- Closes a small water tank in a toy's head for good, and guides the wick that feeds a mist disc at the tank's front.
- Datum: the tank's rim, with depth measured into the tank; heights from the floor.
- Tank: polypropylene, 18.6 × 29 mm outside at its front with 3.5 mm corners, and by its draft 18.27 × 28.67 mm at the rim, where the walls are 1.34 mm, 15.6 × 26 mm mouth with 2 mm corners, centred at height 38.5. It is 17.2 mm deep.
- Wick: 5 mm, 13 mm long, at height 30, from 6.65 mm deep to beyond the tank's front wall. Water must reach its side.
- Spring: 4.6 mm outside, between wick and lid.
- A 6 mm membrane at height 48.5 on the outside passes air but not water.
- Cold water, no pressure, no leak in any position.
- 100,000 a year.

The joint must be watertight for life, and PP doesn't take glue well. So the lid is PP like the tank, and is welded by ultrasound. A band 1 mm long is 0.4 mm a side larger than the tank's mouth. It melts as the lid is pushed home and seals along the whole wall. Ahead of it a spigot 2 mm deep, with 0.05 mm of play a side, centres the lid first.

The band is so large because tolerance and play eat into it. With ±0.1 mm on the size of both lid and mouth (0.05 mm a side each), the spigot's play can grow to 0.15 mm a side. A lid that lies hard over then loses 0.1 + 0.15 = 0.25 mm of overlap on one side. A band of 0.15 mm would miss the wall there by 0.1 mm, and one of 0.3 mm would keep only 0.05 mm; this one keeps 0.15 mm. The trade takes 0.3 to 0.4 mm a side for a joint of this size.

The welding nest holds the tank's thin walls from outside, so that they don't bow away from the band. It closes round the rim in two halves, since the tank is wider toward its front.

The plate is 1.5 mm thick and 18.3 × 28.7 mm, flush with the tank's drafted rim. An offset within the spigot's play stands out by less than 0.2 mm, which does no harm inside the head.

A sleeve 10 mm long holds the spring and the rear 3.3 mm of the wick. Its bore is 5.15 mm at the lid and widens by its draft. It stops there on purpose: about 7 mm of the wick lies bare in the water before the front wall.

A 1.5 mm hole at height 48.5 lets air in through the membrane as the water is used. Spigot, band and sleeve all draw one way, from one core.

CAD program (build123d, mm):

```python
"""Tank lid. Its spigot finds the tank, and its sleeve guides the wick.

The tank's rim is at y = -13.3, and depth into the tank runs toward -y. z is the height from the floor.
"""

import math
from build123d import *

FINE = 0.7  # degrees, on ribs, bosses and in bores
MOUTH_Z = 30
TANK_Y, TANK_W, TANK_Z, TANK_WALL = (-32, -13.3), 18.6, (24, 53), 1.5
SHEAR, SHEAR_L, SPIGOT_L = 0.4, 1, 2  # the lid's ultrasonic shear joint: so much a side melts, over that length of its spigot
VENT_Z = 48.5
VENT_D = 1.5
WICK_D = 5
SIDE_VIEW = Plane.XZ  # sketches in (x, z)


def rise(angle):
    return math.tan(math.radians(angle))


def cone(d, start, end, at=(0, 0), draft=FINE, on=Plane.XY):
    """A boss or a core pin: d across at start, and wider by its draft toward end."""
    way = Plane(on.from_local_coords((*at, start)), on.x_dir, on.z_dir * math.copysign(1, end - start))
    long = abs(end - start)
    return Solid.make_cone(d / 2, d / 2 + long * rise(draft), long, way) if draft else Solid.make_cylinder(d / 2, long, way)


TANK_MIDDLE, TANK_H = (0, sum(TANK_Z) / 2), TANK_Z[1] - TANK_Z[0]

rear = TANK_Y[1]
with BuildPart() as lid:
    with BuildSketch(SIDE_VIEW.offset(-rear)):
        with Locations(TANK_MIDDLE):
            RectangleRounded(TANK_W - 0.3, TANK_H - 0.3, 3.4)
    extrude(amount=-TANK_WALL)
    with BuildSketch(SIDE_VIEW.offset(-rear)):
        with Locations(TANK_MIDDLE):
            RectangleRounded(TANK_W - 2 * TANK_WALL - 0.1, TANK_H - 2 * TANK_WALL - 0.1, 2)
            RectangleRounded(TANK_W - 2 * TANK_WALL - 2.3, TANK_H - 2 * TANK_WALL - 2.3, 1, mode=Mode.SUBTRACT)
    extrude(amount=SPIGOT_L)
    with BuildSketch(SIDE_VIEW.offset(-rear)):  # the shear band, which the weld melts into the tank's mouth
        with Locations(TANK_MIDDLE):
            RectangleRounded(TANK_W - 2 * TANK_WALL + 2 * SHEAR, TANK_H - 2 * TANK_WALL + 2 * SHEAR, 2 + SHEAR)
            RectangleRounded(TANK_W - 2 * TANK_WALL - 1, TANK_H - 2 * TANK_WALL - 1, 1.5, mode=Mode.SUBTRACT)
    extrude(amount=SHEAR_L)
    add(cone(WICK_D + 2.4, -rear + 10, -rear, (0, MOUTH_Z), on=SIDE_VIEW))
    add([cone(WICK_D + 0.15, -rear, -rear + 11, (0, MOUTH_Z), 0.5, SIDE_VIEW), cone(VENT_D, -rear - 2, -rear + 1, (0, VENT_Z), 0, SIDE_VIEW)], mode=Mode.SUBTRACT)

result = lid.part
```
